Four of these hold up the gantry of our waterjet cell, behind the wet chamber. That makes 80 a year.

Heights count from the top of the lower cross beam, on which the part stands. The upper cross beam's underside is at 1,030 mm. Both beams are S235 tube, 120 wide and 200 high, and run left to right. The columns stand 680 mm to each side of the middle, in two rows 540 mm apart.

Allow 4 kN for the gantry with its tools, hanging up to 800 mm in front of the front row. Its drives push with up to 4,050 N, either left to right or front to back, and the tools should not notice. One column also guides a bundle of cables and hoses, which has to be tied at 160, 540 and 920 mm on the side that faces right. The place is dry, but the air is damp.

Weight hardly matters here. The front pair carries 4 · (1 + 800/540) = 9.9 kN, which is about 1 MPa in the section I chose. What counts is how far the frame sways when an axis accelerates.

I use S235 tube of 200 × 120 × 8, sawn to 1,030 mm, which welds readily to the beams. The 120 mm side matches the beams' width, so the column's long walls stand over theirs. The 200 mm side lies along the beams.

Front to back, each column takes about a quarter of the thrust, 1,010 N. Held rigidly at both ends, it would give 1,010 · 1,030³/(12 · 210,000 · 11·10⁶) = 0.04 mm. But the lower beam twists under the foot. If the foot could turn freely, the sway would be four times as much, 0.16 mm, so the column's own share lies between the two. Even 0.16 mm is little beside jets 1 to 2 mm thick. But the frame also tilts. The thrust acts 1,480 mm above the lower cross beams, so it loads one row and relieves the other by up to 4,050 · 1,480/(2 · 540) = 5,550 N a column. The base beams under the cross beams' ends rest on levelling feet 2,048 mm apart, and carry the front row 540 mm from the rear feet. There they give 5,550 · 540² · 1,508²/(3 · 210,000 · 26·10⁶ · 2,048) = 0.11 mm, which moves tools 1 m higher up by another 0.2 mm. The cross beams bend as well. Stiffer columns would not cure this; whether the tools notice it is to be tested at full thrust. A thrust left to right acts 800 mm in front and also twists the frame; that is to be tested.

Pairs of Ø8 holes, 20 mm apart, take the cable ties at the three heights. They are drilled in a jig before welding. All four columns get them, so there is only one part to stock.

The part in build123d (millimetres):

```python
"""Column."""

import math
from build123d import *

BEAM_W = 120
BEAM_H = 200
BEAM_WALL = 8
BASE_Z = 410
WAY_Z = 1840
HOSE_TIE_ZS = (1330, 950, 570)
UP = (0, 0, 1)
RIGHT = (1, 0, 0)
BACK = (0, 1, 0)
CUT = Mode.SUBTRACT
HERE = Location()
WAYS = {"X": RIGHT, "Y": BACK, "Z": UP}


def facing(point, way, across=None):
    """A place whose z points along way, and whose x along across."""
    return Plane(point, x_dir=across or (BACK if abs(way[0]) > 0.99 else RIGHT), z_dir=way).location


def within(frames, places):
    return [frame * place for frame in frames for place in places]


def way_of(place, way=UP):
    return [round(v, 5) + 0.0 for v in (place * Pos(*way)).position - place.position]


def sketch(axis, corners, level=0):
    """A face square to the axis, from corners (u, v) or (u, v, radius): X has y, z; Y has x, z; Z has x, y."""
    points = [Vector({"X": (level, *c[:2]), "Y": (c[0], level, c[1]), "Z": (*c[:2], level)}[axis]) for c in corners]
    turns = []
    for k, (corner, p) in enumerate(zip(corners, points)):
        if len(corner) < 3 or not corner[2]:
            turns.append((p,))
            continue
        a, b = (points[k - 1] - p).normalized(), (points[(k + 1) % len(points)] - p).normalized()
        half = math.acos(a.dot(b)) / 2
        reach = corner[2] / math.tan(half)
        turns.append((p + a * reach, p + (a + b).normalized() * (corner[2] / math.sin(half) - corner[2]), p + b * reach))
    edges = []
    for before, turn in zip(turns[-1:] + turns, turns):
        if (turn[0] - before[-1]).length > 1e-5:
            edges.append(Edge.make_line(before[-1], turn[0]))
        if len(turn) == 3:
            edges.append(Edge.make_three_point_arc(*turn))
    return Face(Wire(edges))


def prism(axis, corners, start, end, mode=Mode.ADD, at=HERE):
    extrude(at * sketch(axis, corners, start), end - start, dir=way_of(at, WAYS[axis]), mode=mode)


def drill(places, d, depth, start=0):
    """Holes that run down the z of each place, from start to depth under it. A tapped hole has its thread's diameter."""
    bit = Solid.make_cylinder(d / 2, depth - start, Plane((0, 0, -depth)))
    add([place * bit for place in places], mode=CUT)


def rect(w, h, r=0, u=0, v=0):
    return [(u + a * w / 2, v + b * h / 2, r) for a, b in ((-1, -1), (1, -1), (1, 1), (-1, 1))]


def box_tube(w, h, wall, start, end, axis="Z"):
    prism(axis, rect(w, h, 2 * wall), start, end)
    prism(axis, rect(w - 2 * wall, h - 2 * wall, wall), start, end, CUT)


TIE_Z = WAY_Z - BEAM_H


def tie_holes(places, apart, t):
    drill(within(places, [Pos(0, s * apart / 2) for s in (-1, 1)]), 8, t)


with BuildPart() as part:
    box_tube(BEAM_H, BEAM_W, BEAM_WALL, 0, TIE_Z - BEAM_H - BASE_Z)
    tie_holes([facing((BEAM_H / 2, 0, z - BASE_Z), RIGHT, UP) for z in HOSE_TIE_ZS], 20, BEAM_WALL)

result = part.part
```
